- Joins a servo motor, hanging below, to a coupling housing that carries a spindle above. The two must share one axis.
- Datum: that axis, and the plate's lower face.
- Motor: spigot 70 mm, 3 mm high; 8 mm flange with M5 clearance holes on a 90 mm circle, at 45° to the sides.
- Coupling housing: spigot 70 mm, 4 mm high; 8 mm flange with M5 clearance holes on an 82 mm circle, in line with the sides.
- Support posts: 20 mm diameter, threaded M6, at (±48, ±48) underneath.
- A brace lies on top at one post and shares its screw.
- Motor torque: 1.9 N m peak. Side pull: 22 N turning at 100 Hz, 164 mm above the plate.
- 100 a year, dry and indoors.

Both neighbours have the same 70 mm spigot, so one bore right through the plate centres both, and no error can arise between two separate bores. The bore is finished to H7. At 10 mm the plate takes 3 mm of spigot from below and 4 from above, with 3 mm left between them.

That thickness also gives both sets of M5 screws a thread in the plate itself. The two circles are turned 45° to each other, so the eight holes keep apart; 3.5 mm of metal remains between the inner ones and the bore.

The outline is 120 mm square with 8 mm corners, which covers the post ends with 2 mm to spare. Post holes are 6.6 mm, since the bore and not the posts sets the axis. I mill it from 6061 plate: light on top of the posts, and stiff at this thickness. Edges are chamfered 0.5 mm.

CAD program (build123d, mm):

```python
"""Motor plate. One bore centres the motor from below and the coupling housing from above."""

import math
from build123d import *

CLEAR = {3: 3.4, 4: 4.5, 5: 5.5, 6: 6.6}  # clearance holes
LEAD_IN = 0.5
POST_PITCH = 96
MOTOR_PLATE_W, MOTOR_PLATE_T = 120, 10
MOTOR_SPIGOT_D = 70
MOTOR_CIRCLE = 90
BELL_CIRCLE = 82


def corners(across, along, at=(0, 0)):
    return [(at[0] + i * across / 2, at[1] + j * along / 2) for i in (-1, 1) for j in (-1, 1)]


def bolt_circle(d, start=45):
    return [(d / 2 * math.cos(math.radians(start + 90 * k)), d / 2 * math.sin(math.radians(start + 90 * k))) for k in range(4)]


POSTS = corners(POST_PITCH, POST_PITCH)

with BuildPart() as plate:
    with BuildSketch():
        RectangleRounded(MOTOR_PLATE_W, MOTOR_PLATE_W, 8)
        Circle(MOTOR_SPIGOT_D / 2, mode=Mode.SUBTRACT)
    extrude(amount=MOTOR_PLATE_T)
    chamfer(plate.edges().filter_by(Plane.XY), LEAD_IN)
    with Locations(POSTS):
        Hole(CLEAR[6] / 2)
    with Locations(*bolt_circle(MOTOR_CIRCLE), *bolt_circle(BELL_CIRCLE, 0)):
        Hole(5 / 2)

result = plate.part
```
